The wrist of a robot arm pitches on this shaft, which is fixed to the hand's yoke and turns with it. Distances are from the shaft's middle.
- Yoke: 30 mm wide, reamed 12. An M3 set screw 11.5 mm out, square to the roll axis, holds the shaft.
- The gripper's M6 screw runs through the shaft's middle, along the roll axis, and must turn freely.
- Two gears turn on the shaft on 12 mm bushes. Each is pulled by a belt, 36 mm out, with up to 110 N.
- Bearings: 12 mm bore, from 62 to 68 mm out on each side.
- A plastic cap goes on each end, and one of them works a home switch, so it must always sit at the same angle, in line with the set screw. Its D-shaped socket has its flat 4.5 mm from the axis and runs from 68.1 to 73.5 mm. Beyond that is a 2.4 mm wall with a 7.7 mm hole. The cap's M5 screw must not squeeze the plastic.
- One per robot, 300 a year.

Every bore on it is 12 mm, so the shaft is one plain diameter of 11.97 mm. It can be ground centreless, and the gears, spacers and bearings all slide on from the ends.

The hole for the gripper's screw is 6.5 mm and is the weak point. The belts bend the shaft with 110 N × 29 mm = 3.2 N·m. At the hole about 42 mm³ of section modulus is left, so the stress is about 76 MPa even if the yoke gives no help. C45 carries that easily.

Each end has a flat 4.5 mm from the axis, which clocks the cap. Beyond it a 7.5 mm nose, 2.4 mm long, reaches through the cap's wall, so the M5 screw seats on steel. The ends are tapped 13.5 mm deep.

A flat 0.5 mm deep takes the yoke's set screw. All three flats lie in one line, square to the cross hole.

The model, in CadQuery:

```python
"""Wrist shaft."""

import cadquery as cq

PITCH = 0.8  # of the M5 threads in the ends
SIDES = (1, -1)

PLATE = 4
FORE_IN = 62  # inner faces of the plates, from the middle
FORE_OUT = FORE_IN + PLATE
SHAFT, SHAFT_PLAY, FLAT_DEPTH, FLAT_LENGTH = 12, 0.03, 0.5, 8
END_PLAY = 0.1
CAP_GAP = 1
CAP_WALL = 2.4
CAP_SEAT = 6.5
CAP_SOCKET = 5.4
SHAFT_OUT = CAP_GAP + CAP_SEAT  # a shaft's end, beyond its plate
END_FLAT = 4.5
NOSE_D = 7.5
YOKE_SET_X = 11.5
LEAD_D = 6
EDGE = 0.5
CAP_SCREW, CAP_THREAD = 5, 13.5

end = FORE_OUT + SHAFT_OUT


def turned(d, half):
    """A round bar about the middle, with both its edges chamfered."""
    return cq.Workplane("XY").cylinder(2 * half, d / 2).edges("%CIRCLE").chamfer(EDGE)


def flatten(radius, heights):
    """Flats that face +x, that far from the axis."""
    return (
        cq.Workplane("XY")
        .pushPoints([(radius, 0, z) for z in heights])
        .box(SHAFT, SHAFT, FLAT_LENGTH, centered=(False, True, True))
    )


# The middles of the flats for the caps.
cap_flats = [side * (end - CAP_SOCKET - END_PLAY + FLAT_LENGTH / 2) for side in SIDES]

shaft = (
    turned(SHAFT - SHAFT_PLAY, end)
    .union(turned(NOSE_D, end + CAP_WALL))
    .cut(flatten(SHAFT / 2 - FLAT_DEPTH, [YOKE_SET_X]))
    .cut(flatten(END_FLAT, cap_flats))
)

# A blind tapped hole is drilled three pitches deeper than its thread.
for face in (">Z", "<Z"):
    shaft = (
        shaft.faces(face)
        .workplane(origin=(0, 0, 0))
        .cboreHole(CAP_SCREW - PITCH, CAP_SCREW, CAP_THREAD, CAP_THREAD + 3 * PITCH)
    )

lead_hole = cq.Workplane("XZ").circle((LEAD_D + 0.5) / 2).extrude(SHAFT / 2, both=True)

result = shaft.cut(lead_hole)
```
